Needed: the first length of an exhaust line inside a laser cutter's cabinet, 200 a year. It takes smoke from the suction funnel and hands it to a second duct, which leads to the customer's hose.

- It starts on the funnel's flat steel rear wall, round a hole of 144 mm.
- Its axis is square to that wall. After 370 mm it meets the axis of the second duct, which leaves at 90°.
- The second duct is 150 mm outside with a 1.2 mm wall, and its end is cut at 45° through the crossing of the axes.
- Flow is 0.35 m³/s of warm smoke with lint. Nothing inside may catch threads.
- The joints must be airtight; the line carries no other load.

At 0.35 m³/s, a 150 mm tube with a 1.2 mm wall runs at about 20 m/s, fast enough to keep lint moving. I use S235 tube of that size, because it matches the second duct edge to edge.

One end is sawn square and welded to the funnel wall. The tube's bore is 147.6 mm and the hole is 144 mm, so the wall's edge stands in by 1.8 mm all round. That hides the weld from the flow, and air leaving the funnel meets no step facing it.

The other end is sawn at 45° through the crossing of the axes. The two mitres meet in one plane and take a single seam, with no elbow or sleeve whose edge could hold threads. The tube measures 370 mm on its axis, 295 mm on the short side and 445 mm on the long side. It is powder coated after welding.

The model, in build123d:

```python
"""Short duct. The origin is the crossing of the two ducts' axes; the funnel wall is at z = 370, and the second duct leaves towards +X."""

from build123d import *

SHEET = 1.2
POST = 80
BASE_D = 2060
SIDE_OPENING = (BASE_D - 4 * POST) / 3
UPRIGHT_Y = [POST / 2 + k * (POST + SIDE_OPENING) for k in range(4)]
SIDE_DOOR_Y = [y + (POST + SIDE_OPENING) / 2 for y in UPRIGHT_Y[:3]]
FUNNEL_Y = (POST, UPRIGHT_Y[2] - POST / 2)
DUCT_D = 150
length = SIDE_DOOR_Y[2] - FUNNEL_Y[1]

with BuildPart() as part:
    with BuildSketch(Plane.XY.offset(-DUCT_D)):
        Circle(DUCT_D / 2)
        Circle(DUCT_D / 2 - SHEET, mode=Mode.SUBTRACT)
    extrude(amount=length + DUCT_D)
    split(bisect_by=Plane((0, 0, 0), z_dir=(-1, 0, 1)))

result = part.part
```
